These are the feet that touch the work on a clamp with two jaws, one foot on each, so 100,000 a year. Each rocks on a 4.85 mm rivet through the tip of its jaw.

The tip is 7 mm thick, and 7.6 mm over two raised lands 11 mm across, round the rivet. Its nose is a cylinder of 10.65 mm radius about the rivet's axis. The jaw's hole is 5.5 mm, so the foot can float by a few tenths. The clamping force is 2 kN, and it should go from the nose straight into the foot, not through the rivet. On each side of the nose, flanks on the jaw limit the rocking; they need something flat to land on.

Spread the load over as broad a flat face as is sensible, with no sharp edges toward the work. Weld spatter will land on it.

The foot needs a broad sole but ears close to a thin jaw. A plain U-shaped bend would be only 12 mm wide, so the strip's sides are folded back over the sole and then turned up as ears. That gives 24 mm of width from one piece of 1.8 mm sheet.

It is made in a progressive die from DC01, soft enough for the tight folds, then case hardened against wear and satin chrome plated against rust and clinging spatter. The folds leave rounded edges along the sides, and the ends of the 29 mm sole are curved. That curve is only in plan, though, and rims left square would mark the work when the foot lands tilted. So they have a 0.5 mm radius on the face side, coined in the die. The square corners where the ends meet the folds stand 5.5 mm back from the tips, clear of flat work while the foot is tilted.

The ears are 8.4 mm apart, 0.4 mm clear of each land. Their 5 mm holes stand 12.5 mm above the face, which puts the sole's inner surface 10.7 mm from the rivet. The nose touches it after 0.05 mm, well before the rivet's float is used up. The flat inside of the sole also meets the jaw's flanks.

CAD program (CadQuery, mm):

```python
"""Pad. The shoe's face lies on XY; its sides are folded back over it and raised as two ears."""

import cadquery as cq

SIDE_PLAY = 0.35
THROUGH = 15
PAD_RIVET = (5, 8.5, 2.6)
PAD_T, PAD_LENGTH, PAD_FACE, PAD_BEND = 1.8, 29, 12.5, 0.9
PAD_WIDTH = 24
PAD_EDGE = 0.5  # coined on the ends' rims, toward the work
EAR_WIDTH, EAR_TOP = 18, 6.5
FOLD_R = PAD_BEND + PAD_T
SHOE_HALF = PAD_WIDTH / 2 - FOLD_R
JAW_T = 7
EAR_INSIDE = JAW_T / 2 + 2 * SIDE_PLAY

ear, top = EAR_INSIDE + PAD_T, 2 * FOLD_R

pad = (
    cq.Workplane("YZ")
    .moveTo(0, 0)
    .lineTo(SHOE_HALF, 0)
    .tangentArcPoint((SHOE_HALF, top), relative=False)
    .lineTo(ear + PAD_BEND, top)
    .tangentArcPoint((ear, top + PAD_BEND), relative=False)
    .lineTo(ear, PAD_FACE + EAR_TOP)
    .lineTo(EAR_INSIDE, PAD_FACE + EAR_TOP)
    .lineTo(EAR_INSIDE, top + PAD_BEND)
    .tangentArcPoint((EAR_INSIDE + FOLD_R, top - PAD_T), relative=False)
    .lineTo(SHOE_HALF, top - PAD_T)
    .tangentArcPoint((SHOE_HALF, PAD_T), relative=False)
    .lineTo(0, PAD_T)
    .close()
    .extrude(EAR_WIDTH / 2, both=True)
    .mirror("XZ", union=True)
)

ear_outline = (
    cq.Workplane("XZ")
    .slot2D(2 * (PAD_FACE + EAR_TOP), EAR_WIDTH, 90)
    .moveTo(0, PAD_FACE)
    .circle(PAD_RIVET[0] / 2)
    .extrude(THROUGH, both=True)
)

toe = (
    cq.Workplane("XY")
    .moveTo(EAR_WIDTH / 2, -SHOE_HALF)
    .threePointArc((PAD_LENGTH / 2, 0), (EAR_WIDTH / 2, SHOE_HALF))
    .close()
    .extrude(PAD_T)
    .faces("<Z")
    .edges("%CIRCLE")
    .fillet(PAD_EDGE)
)

result = pad.intersect(ear_outline).union(toe).union(toe.mirror("YZ"))
```
